- Carries a fan's rotor, about 10 g, at 6,000 rpm in two ball bearings. All z in mm from the fan's outlet face.
- Bearings: bore 2.0, at z 3 to 5.5 and 16 to 18.5. The inner rings must be able to slide, so that a spring can load them.
- Plastic hub, moulded round the front end from z 22; its nose is at z 27.5. The joint carries 0.5 N mm and must not slip either way.
- Retaining clip DIN 6799, size 1.5, 0.4 thick, at z 2.1 to 2.5. It pulls a spacer and the rear inner ring forward with 2 N.
- Label across the rear at z 0.3. A push on the hub can move the rotor back 0.7, and the shaft must not touch the label.
- The bearings go on from the rear.
- 200,000 a year, -10 to 70 °C.

The inner rings slide on this shaft, so it needs a hard, accurate surface. I take stainless 420, turn it, harden it and grind the journal to 1.99 mm, which gives 0.01 mm of play in the bearings.

The front end is knurled at 2.2 mm from z 22.8 to 26. The hub's plastic grips the knurl against turning and pulling, and 1.5 mm remains between the shaft's end and the nose. Since the knurl is thicker than the journal, it has to be at the end where no bearing passes.

The clip's groove is 1.5 mm in diameter and 0.5 mm wide, starting at z 2.1. Its rear wall pushes the clip forward. Behind it a 0.8 mm collar is left, which sees only about 0.5 MPa of shear from the 2 N.

The shaft ends at z 1.3, 1.0 mm from the label, so 0.3 mm is left after the hardest push. Both ends have 0.3 mm chamfers.

CAD program (FreeCAD, mm):

```python
"""Shaft."""

import FreeCAD as App
import Part
from FreeCAD import Vector

POCKET_H = 3
SHAFT_D, SHAFT_FIT, SHAFT_Z, SHAFT_TOP, SHAFT_CHAMFER = 2, 0.01, 1.3, 26, 0.3  # the inner rings slide, so that the spring can load them
KNURL_D, KNURL_Z = 2.2, 22.8  # the end that the hub is moulded over
GROOVE_D = 1.5
CLIP_T = 0.4
GROOVE_W = 0.5  # the narrowest blade
REAR_BEARING_Z = POCKET_H
SPACER_T = 0.5
CLIP_Z = REAR_BEARING_Z - SPACER_T - CLIP_T


def make_shaft():
    shaft = Part.makeCylinder((SHAFT_D - SHAFT_FIT) / 2, KNURL_Z - SHAFT_Z, Vector(0, 0, SHAFT_Z))
    knurl = Part.makeCylinder(KNURL_D / 2, SHAFT_TOP - KNURL_Z, Vector(0, 0, KNURL_Z))
    shaft = shaft.fuse(knurl)
    ends = [
        e
        for e in shaft.Edges
        if e.BoundBox.ZMax < SHAFT_Z + 0.01 or e.BoundBox.ZMin > SHAFT_TOP - 0.01
    ]
    shaft = shaft.makeChamfer(SHAFT_CHAMFER, ends)
    groove = Part.makeCylinder(SHAFT_D, GROOVE_W, Vector(0, 0, CLIP_Z)).cut(
        Part.makeCylinder(GROOVE_D / 2, GROOVE_W, Vector(0, 0, CLIP_Z))
    )
    return shaft.cut(groove)


result = make_shaft()
Part.show(result)
```
